A coil spring holds a servo's steering arm in its seat, and this part holds the spring. Heights are from the top of the hub's post, upward, in mm.

The post is 6.3 across with a 3.6 bore, 2.8 deep. A 2.0×10 tapping screw, head 3.8×1.66, clamps the part to it; the screw's tip must reach −9.0, and its head should not stand out where it could snag.

The spring is 9.8 outside and 8.1 inside. Its upper end must sit at 2.65, where it pushes with 14.6 N, rising to 24.2 N.

Round the post slides the arm's collar, 7.9 outside and 6.48 inside, with its top at 0.1. It must meet a firm stop after rising 1.95.

Nothing may stand above 6. Grit and knocks are normal. The yearly need is 30,000.

Every surface here is turned about one axis, so the cap moulds in two simple halves. PA6 is tough enough for knocks, and the spring's 24 N is a light load for it.

A 3.5 mm pilot enters the post's bore by 0.8 mm and centres the cap. Above it a 6.2 mm core rests on the post and slips inside the arm's collar with 0.14 mm to spare a side. The collar meets the step round this core at 2.05, which ends the lift at 1.95 mm.

The spring's end sits in a seat 0.45 mm deep, round a 7.9 mm spigot, so it cannot wander as the arm turns. The rim is 10.9 mm across and covers the spring.

The screw's head lies in a recess 5 mm wide and 2.7 mm deep, 1 mm below the top face. Its seat at 1.0 puts the tip at −9.0. The top stands at 3.7, with its edges rounded.

CAD program (CadQuery, mm):

```python
"""Saver cap. Its origin is the middle of its top face."""

import cadquery as cq

LEAD_IN = 0.2
PLAY = 0.05
POST_D = 6.4
POST_TOP_Z = 34.5
POST_BORE_D = 3.6
COLLAR_D, COLLAR_TOP_Z, CUP_D = 7.9, 34.6, 9.9
CUP_L = 0.45  # depth of the spring's seats in arm and cap
CAP_D, CAP_TOP_D, CAP_TOP_Z, CAP_T, CAP_LAND, CAP_RECESS_D, CAP_RECESS_L = 10.9, 9.0, 38.2, 1.5, 0.5, 5.0, 2.7
SAVER_LIFT = 1.95
SAVER_CLEAR_D = 2.2

stop_z, seat_z = COLLAR_TOP_Z + SAVER_LIFT - CAP_TOP_Z, POST_TOP_Z - CAP_TOP_Z
pilot_r, pilot_z = POST_BORE_D / 2 - PLAY, seat_z - 0.8
skirt_r = POST_D / 2 - 0.1
cap = (
    cq.Workplane("XZ")
    .polyline([
        (SAVER_CLEAR_D / 2, pilot_z), (pilot_r - LEAD_IN, pilot_z), (pilot_r, pilot_z + LEAD_IN), (pilot_r, seat_z),  # pilot in the post
        (skirt_r, seat_z), (skirt_r, stop_z), (COLLAR_D / 2 - LEAD_IN, stop_z), (COLLAR_D / 2, stop_z + LEAD_IN),  # spring spigot
        (COLLAR_D / 2, CUP_L - CAP_T), (CUP_D / 2, CUP_L - CAP_T), (CUP_D / 2 + PLAY, -CAP_T),  # spring seat
        (CAP_D / 2, -CAP_T), (CAP_D / 2, CAP_LAND - CAP_T), (CAP_TOP_D / 2, 0),
        (CAP_RECESS_D / 2, 0), (CAP_RECESS_D / 2 - 0.1, -CAP_RECESS_L), (SAVER_CLEAR_D / 2, -CAP_RECESS_L),
    ])
    .close()
    .revolve(360, (0, 0, 0), (0, 1, 0))
    .edges("%CIRCLE")
    .filter(lambda e: e.radius() > CUP_D / 2 + 0.1 or (e.radius() > CAP_TOP_D / 2 - 0.1 and e.Center().z > -0.1))
    .fillet(LEAD_IN)
)

result = cap
```
